The far end of a tyre probe must open for service and keep out rain. Datum: the housing's open mouth, outward positive, mm.

- Housing: outside 54 × 110, corners R6, wall 3.
- On its mouth lies a foam seal, 2 thick, which wants squeezing to 1.3.
- Each narrow side has one 3.4 hole on its centre line, 4.7 behind the mouth.
- Inside, a guide bed fills the strip from 3 to 9 off one wide outer face, up to 5.7 behind the mouth. A lead screw ends 0.3 outside the mouth.
- A sensor carriage runs against this closure with up to 18 N. It has to stop 1.3 outside the mouth. Carriage and sensor keep at least 10 off the wide outer faces and 19 off the narrow ones.
- The probe slides close to tyres, so no edge or screw may catch at the end face.
- 50 probes a year, one each.

The holes in the housing's sides fix the layout: the screws go in sideways and leave the end face smooth. The cap is a 3 mm plate with the housing's outline and a 1 mm chamfer round its outer edge.

Two lugs, 24 wide and 9 thick, reach 11 mm inward along the narrow sides, 0.4 mm off the walls. Each has a 2.3 mm pilot hole for a tapping screw. Because the holes fix its depth, the plate's inner face comes to lie 1.3 mm outside the mouth. That squeezes the foam, stops the carriage and clears the lead screw by 1 mm. The lugs stand in the middle of the sides, clear of the bed and 6.6 mm off the carriage's way.

As a beam 104 mm long, a plain plate sees 18 × 104 / 4 / 81 = 6 N/mm², which sintered nylon bears easily. But it is too limp: at a modulus of 1700 N/mm² it bows by 18 × 104³ / (48 × 1700 × 121.5) = 2.0 mm. The carriage then stops that much too far out, and the foam, which can follow by only 0.7 mm, lets rain in along the wide sides. So the cap has two ribs on its inner face, 3 thick, 6 high and 98 long, one along each wide side and 0.4 mm off the wall. They raise its second moment of area from 121.5 to 826 mm⁴, which leaves a bow of 0.3 mm that the foam can follow. They end 1 mm short of the bed and stand 3.6 mm off the carriage's way. The cap is painted.

The model, in FreeCAD:

```python
"""Probe end cap. z points outward, with the housing's mouth at z = 490.7; the narrow sides face along y."""

import FreeCAD as App
import Part
from FreeCAD import Vector

WALL = 3
PROBE_X = 27
PROBE_Y = 55
PROBE_END = 495
PROBE_R = 6


def block(x0, x1, y0, y1, z0, z1, r=0):
    box = Part.makeBox(x1 - x0, y1 - y0, z1 - z0, Vector(x0, y0, z0))
    if r:
        box = box.makeFillet(r, [e for e in box.Edges if e.BoundBox.ZLength > (z1 - z0) / 2])
    return box


def end_cap_screws(y):
    return [(Vector(0, side * y, PROBE_END - 9), Vector(0, -side, 0)) for side in (-1, 1)]


inner = PROBE_Y - WALL - 0.4
rib = PROBE_X - WALL - 0.4  # outer face of the ribs that stiffen the plate against the carriage's push

cap = block(-PROBE_X, PROBE_X, -PROBE_Y, PROBE_Y, PROBE_END - WALL, PROBE_END, PROBE_R)
cap = cap.makeChamfer(1, [e for e in cap.Edges if e.CenterOfMass.z > PROBE_END - 0.01])

parts = []
for side in (-1, 1):
    parts.append(block(-12, 12, *sorted((side * inner, side * (inner - 9))), PROBE_END - 14, PROBE_END - WALL))
    parts.append(block(*sorted((side * rib, side * (rib - 3))), -49, 49, PROBE_END - WALL - 6, PROBE_END - WALL))
cap = cap.multiFuse(parts).removeSplitter()

# the screw holes go right through the 9 mm blocks
for at, way in end_cap_screws(inner):
    cap = cap.cut(Part.makeCylinder(2.3 / 2, 11, at - way, way))

result = cap
Part.show(result)
```
